- A gimbal's fork turns a corner here: the block joins two horizontal plates to an upright side prong.
- Origin at the ball's centre; x to the rear, y outward, z up.
- Plates: inner faces at z = ±6; M3 screws at x = 59.5 and 69.5, y = 69.5, reach 4 mm in from each side.
- The lower plate also has two 2.5 mm dowel holes at x = 53.5 and 64.5, y = 69.5. The dowels are to be fixed in this piece.
- Prong: inner face at y = 73; M3 screws at x = 55.5 and 65.5, z = 0, reach 6 mm in.
- Load at 3 g, downward on the prong: 17 N at its pivot, x = 0, and 3 N at x = 37.5.
- Outdoor use in dry weather.
- Quantity: 20 a year.

With screws from three sides in so small a piece, thread strength and hole spacing decide. The 17 N act about 60 mm ahead of the prong screws and the 3 N about 23 mm, so they carry 1.1 N m over a pitch of 10 mm, some 110 N each, and 120 N at the front one with its share of the load itself. This acts across the screws, so friction between prong and block must hold it: at a coefficient of 0.15 that takes 800 N of clamp. An M3 screw tightened to 0.8 N m gives about 1.3 kN, and 6061-T6 takes that in 6 mm of M3 thread.

The block is 22 × 12 × 7 mm. Its height fills the gap between the plates, and its 7 mm depth is just more than the prong screws need. Upright and sideways screw holes alternate along x, which leaves at least 1 mm of metal between neighbours, so none of them meet.

The dowel holes are 2.48 mm, for a press fit, and 3.5 deep. They end 1 mm short of the sideways threads.

All of it is milled and drilled from bar, with outer corners of 0.5.

The part in FreeCAD (millimetres):

```python
"""Near corner. Origin, x and z are the brief's, but outward is -y here."""

import FreeCAD as App
import Part
from FreeCAD import Vector

PRESS = 0.02  # interference of dowels
DOWEL_D = 2.5
DOWEL_DEEP = 3.5
DOWEL_TIGHT = DOWEL_D - PRESS
FORK_T, FORK_GAP, FORK_HALF = 4, 12, 77
CORNER_X, CORNER_Y, CORNER_SCREWS = (51, 73), 66, (59.5, 69.5)
PRONG_Y = FORK_HALF - FORK_T  # inner face of the near prong
CORNER_SCREW_Y = (CORNER_Y + PRONG_Y) / 2
PRONG_SCREWS = (55.5, 65.5)
NEAR_CORNER_PINS = [(x, -CORNER_SCREW_Y) for x in (53.5, 64.5)]


def hole(d, depth, place, normal):
    """A plain hole into the face at a place, whose outward normal is given."""
    return Part.makeCylinder(d / 2, depth, place, -normal)


part = Part.makeBox(
    CORNER_X[1] - CORNER_X[0],
    PRONG_Y - CORNER_Y,
    FORK_GAP,
    Vector(CORNER_X[0], -PRONG_Y, -FORK_GAP / 2),
)
upright = [e for e in part.Edges if abs(e.CenterOfMass.z) < 0.001 and e.BoundBox.ZLength > FORK_GAP / 2]
part = part.makeFillet(0.5, upright)

holes = [
    hole(3, FORK_GAP, Vector(x, -CORNER_SCREW_Y, FORK_GAP / 2), Vector(0, 0, 1))
    for x in CORNER_SCREWS
]
holes += [
    hole(3, PRONG_Y - CORNER_Y, Vector(x, -PRONG_Y, 0), Vector(0, -1, 0))
    for x in PRONG_SCREWS
]
holes += [
    hole(DOWEL_TIGHT, DOWEL_DEEP, Vector(x, y, -FORK_GAP / 2), Vector(0, 0, -1))
    for x, y in NEAR_CORNER_PINS
]

result = part.cut(holes)
Part.show(result)
```
